- The robot's scanner tower stands on four hollow arms that reach out from the hull. This plate closes a front arm above and below.
- Datum: the middle of the arm's root face, at the hull.
- Root: a bar 160 mm long and 12 mm thick, lying along that face.
- Tip: a vertical bush, 206 mm outward and 188 mm forward, with a 26 mm spigot at each end and a 32 mm body between.
- Sides: a 3 mm aluminium strip on edge, wrapped round the tip at 27 mm outside radius and running straight to the root's ends.
- The finished arm is 75 mm high.
- A tower foot loads the tip with up to 600 N, up or down.
- Wet, gritty air and scrapes on rock.
- 40 a year, for left and right arms.

The two plates are the flanges of a box, so their outline follows the root, the strip and the tip. Each is a flat laser cut in 5052-H32, which welds well and keeps its strength in the wet. Being flat, each pattern turned over serves left and right.

The load at the tip bends the root by 600 x 0.206 = 124 N m. With the plates' middles 72 mm apart, each carries 1.7 kN over 160 x 3 mm, under 4 MPa. The forward sweep adds torsion, which the closed box takes easily. Strength would allow thinner sheet; I use the strip's 3 mm, so that both sides of the weld between them heat alike.

The edge runs straight for 12 mm along the root's ends, then along two tangents to a 27 mm nose, flush with the strip's outside. The 26.4 mm hole drops over the bush's spigot and places the tip for welding, while the bush's wider body sets the gap between the plates.

Each arm's lower plate has a 5 mm vent, 60 mm outward and 45 mm forward of the datum, left open; no other piece of the arm has one. Without it, air heated in the closed box would blow through the last weld, and water that later creeps in could not drain. The upper plate stays whole, so that water can't fall in from above. Of the 40 a year, 20 are therefore cut with the vent and 20 without. The program draws the lower plate; with `lower = False` it draws the upper.

CAD program (build123d, mm):

```python
"""Front arm plate. x runs forward and y outward from the middle of the root's edge; z = 0 is a face of the plate, not the arm's mid-height."""

import math
from build123d import *

SIDES = (-1, 1)  # right, left; or rear, front
ARM_T = 3
ROOT_Y = 180
ROOT_W = 160
ROOT_T = 12
TIP_X, TIP_Y, TIP_R, ROOT_X = 398, 386, 27, {-1: -398, 1: 210}
BUSH_SPIGOT = 26
ARM_VENT_AT, ARM_VENT_D = (45, 60), 5  # lets hot air out during welding, and water later


def arm_flanks(end):
    """Rear and front flank of an outrigger, seen from above: start, direction, inward normal, length."""
    tip, flanks = Vector(end * TIP_X - ROOT_X[end], TIP_Y - ROOT_Y), []
    for way in SIDES:
        root = Vector(way * ROOT_W / 2, ROOT_T)
        span = tip - root
        along = span.normalized().rotate(Axis.Z, -way * math.degrees(math.asin(TIP_R / span.length)))
        inward = along.rotate(Axis.Z, way * 90)
        setback = max(0, -inward.Y * ARM_T / along.Y)
        flanks.append((root + along * setback, along, inward, math.sqrt(span.length ** 2 - TIP_R ** 2) - setback))
    return tip, flanks


def holes(points, d):
    with Locations(*points):
        Hole(d / 2)


end = 1
lower = True  # False for the upper plate, which has no vent

tip, flanks = arm_flanks(end)
touch = [tip - inward * TIP_R for _, _, inward, _ in flanks]
with BuildPart() as part:
    with BuildSketch():
        with BuildLine():
            Polyline(touch[0], (-ROOT_W / 2, ROOT_T), (-ROOT_W / 2, 0), (ROOT_W / 2, 0), (ROOT_W / 2, ROOT_T), touch[1])
            ThreePointArc(touch[1], tip + (flanks[0][1] + flanks[1][1]).normalized() * TIP_R, touch[0])
        make_face()
    extrude(amount=ARM_T, dir=(0, 0, 1))
    holes([tip], BUSH_SPIGOT + 0.4)
    if lower:
        holes([ARM_VENT_AT], ARM_VENT_D)

result = part.part
```
